- Closes the back of the elbow's grease-filled gear room, and centres a fixed steel tube through which the welding hose enters.
- Datum: the housing's rear face and the forearm axis.
- Housing: 135 mm H7 pilot, face 157 mm across, six M4 threads on a 146 circle.
- Tube: press seat 62 mm across. It runs in a turning lip seal 35 to 42 mm ahead of the datum, so it must stand true to the pilot.
- A gear pinion comes to 13 mm ahead of the datum; stay clear of it.
- A connector box stands 22 mm behind the datum, across the lower part of the cover, and reaches up to 31 mm below the axis.
- Fresh grease must go in and old grease come out with the cover fitted.
- Exposed to dust and spatter. No load beyond the tube and hose friction.
- Yearly need: 4,000.

Everything here follows from the tube having to meet a turning seal. The spigot and the 62 mm bore are turned in one chucking after casting, so the tube is as true to the housing as the pilot fit allows. The spigot is 134.92 mm across and 12 mm long, which stops 1 mm short of the pinion.

A groove 1.5 mm deep in the spigot takes a 2 mm O-ring, so the joint seals on the pilot and the flange can seat metal to metal. The flange is 156 mm across and 8 mm thick, with the M4 heads sunk 4 mm.

Two M6 threads go right through inside the spigot's circle: one for a grease nipple, the other 50 mm below the axis for the outlet. The connector box leaves 14 mm behind the outlet. Its plug, an M6 set screw 8 mm long, cannot be got out there: the 20 mm arm of a standard 3 mm key does not go in, and an arm cut to 12 mm meets the box while 3 mm of the plug is still in its thread. So as drawn the old grease cannot come out. The plug must change to a hexagon-headed M6 screw, 8 mm long under a 4 mm head, set in thread sealant: at 12 mm over all it clears the box, and a 10 mm open-ended spanner turns it from above.

A gravity casting in A356 comes near to shape, and the lathe finishes the fits.

The part in CadQuery (millimetres):

```python
"""Rear cover. z = 0 is the housing's rear face, on the forearm axis; z points backward, x to the robot's left and y down."""

import cadquery as cq

WIDE_SLIP = 0.08
EDGE = 0.5
GROOVE_DEPTH = 1.5
GROOVE_WIDTH = 2.8
CLEARANCE = 4.5  # M4, ISO 273, medium

BARREL_END_R = 78
REAR_PILOT, REAR_SPIGOT, REAR_GROOVE_Z = 135, 12, -7
SPIGOT_R = (REAR_PILOT - WIDE_SLIP) / 2
REAR_COVER = [
    (31, -REAR_SPIGOT),
    (SPIGOT_R, -REAR_SPIGOT),
    (SPIGOT_R, 0),
    (BARREL_END_R, 0),
    (BARREL_END_R - 0.4, 8),
    (31, 8),
]

# turned body
piece = cq.Workplane("XZ").polyline(REAR_COVER).close().revolve(360, (0, 0, 0), (0, 1, 0))
piece = piece.faces(">Z").edges(cq.selectors.RadiusNthSelector(-1)).fillet(7)
piece = piece.faces(">Z").edges(cq.selectors.RadiusNthSelector(0)).chamfer(EDGE)
piece = piece.faces("<Z").edges().chamfer(EDGE)

# seal groove
groove = (
    cq.Workplane("XY", origin=(0, 0, REAR_GROOVE_Z))
    .circle(REAR_PILOT / 2)
    .circle(REAR_PILOT / 2 - GROOVE_DEPTH)
    .extrude(GROOVE_WIDTH)
)
piece = piece.cut(groove)

# screws
piece = (
    piece.faces(">Z")
    .workplane(origin=(0, 0, 0))
    .polarArray(146 / 2, 30, 360, 6)
    .cboreHole(CLEARANCE, 8, 4)
)

# grease nipple and grease outlet, M6
piece = (
    piece.faces(">Z")
    .workplane(origin=(0, 0, 0))
    .pushPoints([(-52, 0), (27, 50)])
    .hole(6)
)

result = piece
```
